Design the tilting head's housing for a 100 mm rotary table; 3,000 a year. Datum: table axis in the housing's top face, z up, x away from the hinge.

- Table: rests on the top to radius 50; 59.95 mm journal, 11 deep; gear below, 57.2 mm across, to z -28.
- Bearing 6002 NR: snap ring seats upward at z -36.
- Worm: axis 36 mm off centre on the far side, z -23, 25 degrees from x. Its 24 mm bush sits 1 mm higher; the holder seats 50 mm along, with M4 screws at diagonal offsets of 13.5 mm.
- Hinge: 12 mm shaft at x -50, z -34, between cheeks 100.2 mm apart.
- Near side: M8 clamp at x -25.6, z -39.6; M3 pointer screw at x -5.5, z -28.5.
- M6 table lock: -42 degrees, z -6, with a 4.8 x 10 mm pad.
- Stops: z -45 level, x -63.5 upright.
- Base bolt: with the head upright, its M8 screw head, 13 mm across, stands at y 0, z -16.5 and reaches in to x -61.9.

Loads: 300 N, 5 N m. Oil must reach journal and worm.

The shape is a thick block with bores in several directions, so I sand cast it in iron, which also makes a good plain bearing, and machine the fitting faces.

One 60 mm bore, 30 mm deep, serves both journal and gear, so the assembled spindle drops straight in. The bearing's seat continues in line, 0.02 mm under size for a press fit. A 40 mm recess from below gives its snap ring a shoulder at z -36.

The round end has a 51 mm radius and supports the table's rim. A boss carries the 24 mm worm bore out to the holder's face. At the other end a gap clears the base bolt's head and leaves two lugs, rounded at 13.5 mm, with 7.5 mm of iron round the hinge hole.

Two 6 mm seats take pressed-in oilers. One feeds the worm's bush; the other feeds the journal and a ring groove under the table, which drains onto the worm. The casting has 1.1 degrees of outside draft.

The model, in FreeCAD:

```python
"""Body."""

import FreeCAD as App
import Part
from FreeCAD import Vector
from math import cos, radians, sin, tan

STOCK, DRAFT, CAST_R, EDGE_R = 2, 1.5, 3, 2  # castings: machining stock, draft, inside and outside radii
PRESS_FIT = 0.02
PITCH = {3: 0.5, 4: 0.7, 5: 0.8, 6: 1, 8: 1.25, 10: 1.5, 12: 1}  # ISO threads, coarse but for M12, with their drills
TAP_DRILL = {3: 2.5, 4: 3.3, 5: 4.2, 6: 5, 8: 6.8, 12: 11}
DRILL_POINT = 140
TICK_D = 1
HINGE_X = -50
HINGE_Z = 27
HINGE_D = 12
CHEEK_T = 15
CLAMP_R = 25
SLOT_START = -13
BODY_TOP, BODY_H, BODY_HALF, BODY_R, BODY_END, BODY_DRAFT = 61, 45, 50, 51, -63.5, 1.1
NOTCH_HALF, NOTCH_ROOF, BLEND_R, BLEND_FROM, BLEND_ARC = 32, 8, 7, -77, 82
NOTCH_X, HEEL_X = -39, -17  # the gap between the lugs, and the deeper part round the hinge, end here
POCKET_DEEP = 30
RECESS_D = 40
RECESS_DEEP = 9
FAR_PAD_X = -24
BOSS_FACE, BOSS_NEAR, BOSS_FAR = 50, -14, 55
OILER_D, OILER_L, OILER_SUNK, OIL_D, OIL_RING_R, OIL_RING_DEEP, BUSH_OIL_AT = 6, 6, 0.5, 3, 39, 1, 43  # DIN 3410 F oilers
MARK_ANGLE, MARK_L, MARK_DEEP = 195, 3, 0.4  # the rim is read here
TABLE_D = 100
JOURNAL_D = 60
JOURNAL_PLAY = 0.05
GROOVE_DEEP = 1
BEARING_D = 32
CENTRES = 36
WORM_D = 18
WORM_L = 24
NECK_L = 5
THRUST_L = 3
WORM_Z = -23
WORM_ANGLE = 25
BUSH_D, ECCENTRIC, BORE_END = 24, 1, -14
HOLDER_T = 10
HOLDER_M = 4
HOLDER_SCREW_L = 12
HOLDER_HOLES = [(13.5, -13.5), (-13.5, 13.5)]
HEAD_SEAT_DEEP = 4.5
LOCK_ANGLE = -42
LOCK_Z = -6
LOCK_M = 6
PAD_L = 10
CLAMP_M = 8
CLAMP_L = 30
WASHER_T = 1.6
STRIP_T = 0.8
PAN_M = 3
PAN_L = 6
PAN_WASHER_T = 0.5
POINTER_X = -5.5
POINTER_Z = 32.5
UPRIGHT_Z = HINGE_Z + BODY_END - HINGE_X
PIVOT_Z, HEEL_Z, LUG_R = HINGE_Z - BODY_TOP, UPRIGHT_Z - BODY_TOP, HINGE_X - BODY_END
GROOVE_R = (JOURNAL_D - JOURNAL_PLAY) / 2 - GROOVE_DEEP
BUSH_AT = WORM_L / 2 + NECK_L + THRUST_L
MARK_R = TABLE_D / 2 + 0.5
BUSH_SEAT_L, LOCK_THREAD_L = BOSS_FACE - BUSH_AT + 2, BODY_R - GROOVE_R - PAD_L + 3 * PITCH[LOCK_M]
CLAMP_IN, PAN_IN = CLAMP_L - WASHER_T - CHEEK_T, PAN_L - PAN_WASHER_T - STRIP_T
HOLDER_SCREW_IN = HOLDER_SCREW_L - HOLDER_T + HEAD_SEAT_DEEP
OILER_SEAT = OILER_SUNK + OILER_L

X, Y, Z = Vector(1, 0, 0), Vector(0, 1, 0), Vector(0, 0, 1)


def polar(r, angle):
    return r * cos(radians(angle)), r * sin(radians(angle))


def shift(x, y, z):
    return App.Placement(Vector(x, y, z), App.Rotation())


SIDE = App.Placement(Vector(0, -BODY_HALF, 0), App.Rotation(X, 90))
WORM_TURN = App.Placement(Vector(), App.Rotation(Z, WORM_ANGLE))
BOSS = WORM_TURN * App.Placement(Vector(BOSS_FACE, CENTRES, WORM_Z + ECCENTRIC), App.Rotation(Y, 90))
TABLE_OILER = App.Placement(Vector(BODY_R, 0, LOCK_Z), App.Rotation(Y, 90))
BUSH_OILER = WORM_TURN * shift(BUSH_OIL_AT, CENTRES, 0)
OIL_WAYS = [(BUSH_OILER, -WORM_Z - BUSH_D / 2), (TABLE_OILER, BODY_R - GROOVE_R),
            (shift(OIL_RING_R, 0, 0), -LOCK_Z),
            (shift(*polar(OIL_RING_R, WORM_ANGLE + 90), 0), -WORM_Z - WORM_D / 2)]


def turned(points):
    """The solid turned about z, from its (radius, z) corners."""
    corners = [Vector(r, 0, z) for r, z in points]
    return Part.Face(Part.makePolygon(corners + corners[:1])).revolve(Vector(), Z, 360)


def vee(r, z, deep):
    """Corners of a vee groove at radius r in the face z, from the outside in."""
    return [(r + deep, z), (r, z - deep), (r - deep, z)]


def point(d):
    """How far a drill's point runs ahead of its full diameter."""
    return d / 2 / tan(radians(DRILL_POINT / 2))


def drilled(at, d, deep, pilot, beyond):
    """A blind hole down from z = 0, whose pilot drill goes on beyond it."""
    end = -deep - beyond
    corners = [(0, end - point(pilot)), (pilot / 2, end), (pilot / 2, -deep), (d / 2, -deep), (d / 2, 0), (0, 0)]
    hole = turned(list(dict.fromkeys(corners)))
    hole.Placement = at
    return hole


def tapped(at, m, engaged):
    """The blind thread for a screw that goes in so far."""
    return drilled(at, m, engaged + 2 * PITCH[m], TAP_DRILL[m], 3 * PITCH[m])


def body_casting():
    end, side = BODY_END - STOCK - 1, BODY_HALF + STOCK + 1
    boss_l = BOSS_FACE + STOCK + 1
    corners = [(0, side), (end, side), (end, -side), (4, -side), (12, 2 - BODY_HALF), (0, side)]
    block = Part.Face(Part.makePolygon([Vector(x, y, 0) for x, y in corners])).extrude(Vector(0, 0, STOCK))
    # the worm's boss
    boss = Part.makeBox(boss_l, BOSS_FAR - BOSS_NEAR, STOCK, Vector(0, BOSS_NEAR, 0))
    round_end = Part.makeCylinder(BODY_R, STOCK).fuse(boss)
    round_end.Placement = WORM_TURN
    plate = block.fuse(round_end).removeSplitter()
    plate = plate.makeFillet(EDGE_R, [e for e in plate.Edges if e.BoundBox.ZLength > STOCK / 2])

    height = 2 * STOCK - HEEL_Z
    top = max(plate.Faces, key=lambda f: f.CenterOfMass.z).OuterWire
    bottom = top.makeOffset2D(-height * tan(radians(BODY_DRAFT)), 2).Wires[0]
    bottom = bottom.translated(Vector(0, 0, -height))
    casting = Part.makeLoft([top, bottom], True, True)

    # The round end's lower edge is blended
    x, z, r = BODY_HALF - BLEND_R, BLEND_R - BODY_H - STOCK, BLEND_R + 0.5
    dx, dz = polar(r, -45)
    outer = Part.makePolygon([
        Vector(x + r, 0, z),
        Vector(x + 2 * BLEND_R, 0, z),
        Vector(x + 2 * BLEND_R, 0, z - 2 * BLEND_R),
        Vector(x, 0, z - 2 * BLEND_R),
        Vector(x, 0, z - r),
    ])
    arc = Part.Arc(Vector(x, 0, z - r), Vector(x + dx, 0, z + dz), Vector(x + r, 0, z)).toShape()
    blend = Part.Face(Part.Wire(outer.Edges + [arc])).revolve(Vector(), Z, BLEND_ARC)
    blend.rotate(Vector(), Z, BLEND_FROM)

    # The gap between the hinge lugs
    roof = 2 * NOTCH_HALF
    mouth = roof + 2 * BODY_H * tan(radians(DRAFT))
    middle = NOTCH_X - NOTCH_HALF
    gap = Part.makeLoft([
        Part.makePlane(w, w, Vector(middle - w / 2, -w / 2, z)).OuterWire
        for w, z in ((roof, -NOTCH_ROOF), (mouth, -NOTCH_ROOF - BODY_H))
    ], True, True)
    gap = gap.makeFillet(CAST_R, [
        e for e in gap.Edges if e.CenterOfMass.x > NOTCH_X - 1 and e.CenterOfMass.z > -BODY_H
    ])
    return casting.cut(blend).cut(gap)


profile = [
    (BODY_END, 0), (BODY_END, HEEL_Z), (HEEL_X, HEEL_Z), (HEEL_X, -BODY_H),
    (BODY_END + 3 * BODY_R, -BODY_H), (BODY_END + 3 * BODY_R, 0), (BODY_END, 0),
]
body = Part.Face(Part.makePolygon([Vector(x, -BODY_HALF, z) for x, z in profile])).extrude(Vector(0, 3 * BODY_R, 0))
body = body.makeFillet(LUG_R, [
    e for e in body.Edges if e.BoundBox.XMax < BODY_END + 1 and e.BoundBox.ZMax < HEEL_Z + 1
])
body = body.common(body_casting())
far_pad = Part.makeBox(BODY_R, BODY_R, 3 * BODY_H, Vector(FAR_PAD_X - BODY_R, BODY_HALF, -1.5 * BODY_H))
body = body.cut(far_pad)
boss_end = Part.makeBox(
    BODY_R, 3 * BODY_R, 3 * BODY_R, Vector(BOSS_FACE, CENTRES - 1.5 * BODY_R, WORM_Z - 1.5 * BODY_R)
)
boss_end.Placement = WORM_TURN
body = body.cut(boss_end)

# One bore for journal and wheel, the ball bearing's seat in line with it, and the snap ring's recess
body = body.cut(Part.makeCylinder(JOURNAL_D / 2, POCKET_DEEP, Vector(0, 0, -POCKET_DEEP)))
body = body.cut(Part.makeCylinder((BEARING_D - PRESS_FIT) / 2, 2 * BODY_H, Vector(0, 0, -2 * BODY_H)))
body = body.cut(Part.makeCylinder(RECESS_D / 2, 2 * RECESS_DEEP, Vector(0, 0, -BODY_H - RECESS_DEEP)))

body = body.cut(drilled(BOSS, BUSH_D, BUSH_SEAT_L, BUSH_D - 0.5, BOSS_FACE - BUSH_SEAT_L - BORE_END))
for x, y in HOLDER_HOLES:
    body = body.cut(tapped(BOSS * shift(x, y, 0), HOLDER_M, HOLDER_SCREW_IN))
lock_at = App.Placement(Vector(), App.Rotation(Z, LOCK_ANGLE)) * App.Placement(
    Vector(BODY_R, 0, LOCK_Z), App.Rotation(Y, 90)
)
body = body.cut(drilled(lock_at, LOCK_M, LOCK_THREAD_L, TAP_DRILL[LOCK_M], PAD_L))

# One oiler feeds the bush; the other the journal and a ring under the table, which drains onto the worm
for at in (BUSH_OILER, TABLE_OILER):
    body = body.cut(drilled(at, OILER_D, OILER_SEAT, OILER_D, 0))
for at, deep in OIL_WAYS:
    body = body.cut(drilled(at, OIL_D, deep, OIL_D, 0))
body = body.cut(turned(vee(OIL_RING_R, 0, OIL_RING_DEEP)))

body = body.cut(Part.makeCylinder(HINGE_D / 2, 4 * BODY_R, Vector(HINGE_X, -2 * BODY_R, PIVOT_Z), Y))
clamp_dx, clamp_dz = polar(CLAMP_R, SLOT_START)
clamp_at = SIDE * shift(HINGE_X + clamp_dx, PIVOT_Z + clamp_dz, 0)
body = body.cut(tapped(clamp_at, CLAMP_M, CLAMP_IN))
pointer_at = SIDE * shift(POINTER_X, POINTER_Z - BODY_TOP, 0)
body = body.cut(tapped(pointer_at, PAN_M, PAN_IN))

near, far, r = MARK_R - MARK_L / 2, MARK_R + MARK_L / 2, TICK_D / 2
slot = Part.Wire([
    Part.LineSegment(Vector(near, -r, 0), Vector(far, -r, 0)).toShape(),
    Part.Arc(Vector(far, -r, 0), Vector(far + r, 0, 0), Vector(far, r, 0)).toShape(),
    Part.LineSegment(Vector(far, r, 0), Vector(near, r, 0)).toShape(),
    Part.Arc(Vector(near, r, 0), Vector(near - r, 0, 0), Vector(near, -r, 0)).toShape(),
])
mark = Part.Face(slot).extrude(Vector(0, 0, -MARK_DEEP))
mark.rotate(Vector(), Z, MARK_ANGLE)
body = body.cut(mark)

result = body.removeSplitter()
Part.show(result)
```
